Under the nose of a 1.7 kg robot vacuum cleaner, this swivelling body carries a roller 18 mm across and 18.4 mm long, on a steel pin of 2.5 × 24 mm that lies level, 9 mm above the floor and 10 mm behind the swivel axis. Measured from the floor on that axis, a 4 mm steel stem enters the body from above between heights of 29 and 21 mm, with a 7 mm collar resting on the body at 29 mm, and all of it turns in a round well that is 42 mm across at its mouth, 10 mm up, and narrows by 1° a side to a ceiling at 30 mm. The roller bears up with 6 N and may be pushed back with 8 N at a rug edge 5 mm high, which the body must ride over; owners pull the roller out by hand to remove hair, and 100,000 bodies are needed a year.

The body slides on rug edges and has to flex where the pin snaps in, so I mould it in acetal, which is slippery and springy.

Its underside is part of a sphere of 35 mm radius, with the crown set 5 mm toward the roller. The front edge therefore stands about 13.5 mm up, inside the well, and a rug edge meets a slope instead of a step. The lowest point, just ahead of the roller, clears the floor by 3.5 mm. The shell is 1.5 mm thick and about 40 mm across, which leaves some 0.7 mm to the well.

The roller has 0.3 mm at each end. Its pin bears up and back, so the rear of each seat is rigid. Only the front lip is a leaf, 1.2 mm thick and 5.2 mm long, which bends 0.4 mm to let the pin through: 1.5 × 1.2 × 0.4 / 5.2² is about 3% strain. Thin hoods close the slits round the leaves against dirt. The stem is pressed into a 3.9 mm bore.

The model, in CadQuery:

```python
"""Caster body."""

import math
import cadquery as cq

THIN = 1.5
DRAFT = 1.0
RIB_DRAFT = 0.6
LEAF_T, SADDLE = 1.2, 0.2  # a pin seat's leaf, and how far its rigid half reaches past the pin's axis
SIDES = (-1, 1)
CASTER_D = 39.6
TRAIL = 10
ROLLER_D = 18
ROLLER_L = 18.4
ROLLER_PIN = (2.5, 24)
ROLLER_LEAF, ROLLER_ROOT, ROLLER_SLIT = (ROLLER_L / 2, ROLLER_PIN[1] / 2 - 0.5), 4.5, 1.2  # its span along the pin, its root beyond the axis, the slit round it
DOME_R, DOME_X, DOME_Z = 35, 5, 3.2  # its crown lies toward the roller, so that its front slopes up to the belly
CASTER_TOP = 20.6
CASTER_ROOF = 30
STEM_D = 4


def tan(degrees):
    return math.tan(math.radians(degrees))


def level(z, x=0):
    return cq.Workplane("XY", origin=(x, 0, z))


def both(plane, z, x0, x1, y0, y1):
    """The centres of a rectangle and of its image on the other side of x = 0."""
    x, y = (x0 + x1) / 2, (y0 + y1) / 2
    return cq.Workplane(plane).workplane(offset=z).pushPoints([(s * x, y) for s in SIDES])


def slit_plan(plane, z, d, span, slit, grow=0):
    """The plan of the slits round the leaves of two seats, for pins along x."""
    out = slit + grow
    x0, x1 = span[0] - out, span[1] + out
    y0, y1 = SADDLE - grow, d / 2 + LEAF_T + out
    outline = (
        cq.Sketch()
        .rect(x1 - x0, y1 - y0)
        .vertices("<Y")
        .fillet(0.6 + grow)
        .reset()
        .vertices(">Y")
        .fillet(out)
        .reset()
    )
    return both(plane, z, x0, x1, y0, y1).placeSketch(outline)


def leaf_hoods(plane, d, span, root, slit, tip):
    """The walls that close the slits from the inside"""
    return slit_plan(plane, tip, d, span, slit, LEAF_T).extrude(-(tip + root + THIN), taper=RIB_DRAFT)


def leaf_slits(plane, d, span, root, slit, tip, mouth):
    """The room that frees one lip of each seat as a leaf. The pin comes in along -z and bends it toward +y"""
    lean = (root + tip) * tan(RIB_DRAFT)
    x0, x1, y1 = span[0] - lean, span[1] + lean, d / 2 + LEAF_T + lean
    leaves = both(plane, -root, x0, x1, 0, y1).rect(x1 - x0, y1).extrude(root + tip, taper=RIB_DRAFT)
    x0, x1 = span[0] - 1, span[1] + 1
    relief = both(plane, 0, x0, x1, -1, d / 2).rect(x1 - x0, d / 2 + 1).extrude(-root, taper=RIB_DRAFT)
    return (
        slit_plan(plane, mouth, d, span, slit)
        .extrude(-(mouth + root), taper=RIB_DRAFT)
        .cut(leaves.cut(relief))
        .edges(">Z")  # round the leaves' roots
        .fillet(0.3)
    )


ROLLER_Z = ROLLER_D / 2


def make_caster_body():
    r, w, cheek = CASTER_D / 2, ROLLER_L / 2 + 0.4, ROLLER_Z - 4.4
    recess = cheek + 1.2
    pin_axis = cq.Plane(origin=(TRAIL, 0, ROLLER_Z), xDir=(0, -1, 0), normal=(0, 0, -1))  # the leaves stand ahead of the pin, which bears up and back

    def cup(off, top):
        dome = (
            cq.Workplane("XY")
            .sphere(DOME_R - off)
            .rotate((0, 0, 0), (0, 1, 0), 90)
            .translate((DOME_X, 0, DOME_Z + DOME_R))
        )
        radius = CASTER_D / 2 - off - 0.1 + top * tan(DRAFT)
        return level(top).circle(radius).extrude(-top, taper=DRAFT).intersect(dome)

    def pocket(off, top):
        return (
            level(0)
            .moveTo(1.9 - off, w + off)
            .threePointArc((0.2 - off, 0), (1.9 - off, -w - off))
            .lineTo(r + 3, -w - off)
            .lineTo(r + 3, w + off)
            .close()
            .extrude(top, taper=RIB_DRAFT)
        )

    room = (
        cup(THIN, CASTER_TOP + 1)
        .cut(pocket(THIN, CASTER_TOP + 2))
        .cut(level(0, TRAIL).rect(5.6, 2 * r).extrude(ROLLER_Z + 3, taper=RIB_DRAFT))
        .cut(leaf_hoods(pin_axis, ROLLER_PIN[0], ROLLER_LEAF, ROLLER_ROOT, ROLLER_SLIT, ROLLER_Z - cheek))
    )

    # flat cheeks round the pin's ends
    cheeks = (
        level(ROLLER_Z)
        .pushPoints([(TRAIL - 0.5, s * (w - 1.2)) for s in SIDES])
        .circle(12.4 / 2)
        .extrude(cheek - ROLLER_Z, taper=3)
    )

    stem_h = CASTER_ROOF - 1 - DOME_Z - THIN
    stem = level(DOME_Z + THIN).circle(7.2 / 2 + stem_h * tan(RIB_DRAFT)).extrude(stem_h, taper=RIB_DRAFT)

    # Section of a seat that the pin snaps into from below
    d, throat, reach = ROLLER_PIN[0] + 0.04, ROLLER_PIN[0] - 0.4, 4.5
    length = ROLLER_PIN[1] + 0.4
    seat = (
        cq.Workplane("XZ", origin=(TRAIL, length / 2, ROLLER_Z))
        .circle(d / 2)
        .extrude(length)
        .polyline([
            (-throat / 2, 0),
            (throat / 2, 0),
            (throat / 2, -d * 0.45),
            (d * 0.6, -reach),
            (-d * 0.6, -reach),
            (-throat / 2, -d * 0.45),
        ])
        .close()
        .extrude(length)
    )

    mouth = cq.Sketch().rect(5, ROLLER_PIN[1] + 1.4).vertices().fillet(1).reset()

    return (
        cup(0, CASTER_TOP)
        .union(cheeks)
        .cut(room)
        .union(stem)
        .cut(pocket(0, CASTER_TOP - THIN))
        .cut(seat)
        .cut(level(cheek - 0.1, TRAIL).placeSketch(mouth).extrude(recess - cheek + 0.1, taper=20))
        .cut(leaf_slits(pin_axis, ROLLER_PIN[0], ROLLER_LEAF, ROLLER_ROOT, ROLLER_SLIT, ROLLER_Z - recess, ROLLER_Z - cheek + 0.1))
        .cut(level(CASTER_TOP).circle((STEM_D - 0.1) / 2).extrude(CASTER_ROOF - CASTER_TOP))
        .faces(">Z")
        .edges(cq.selectors.RadiusNthSelector(0))
        .chamfer(0.35)
    )


result = make_caster_body()
```
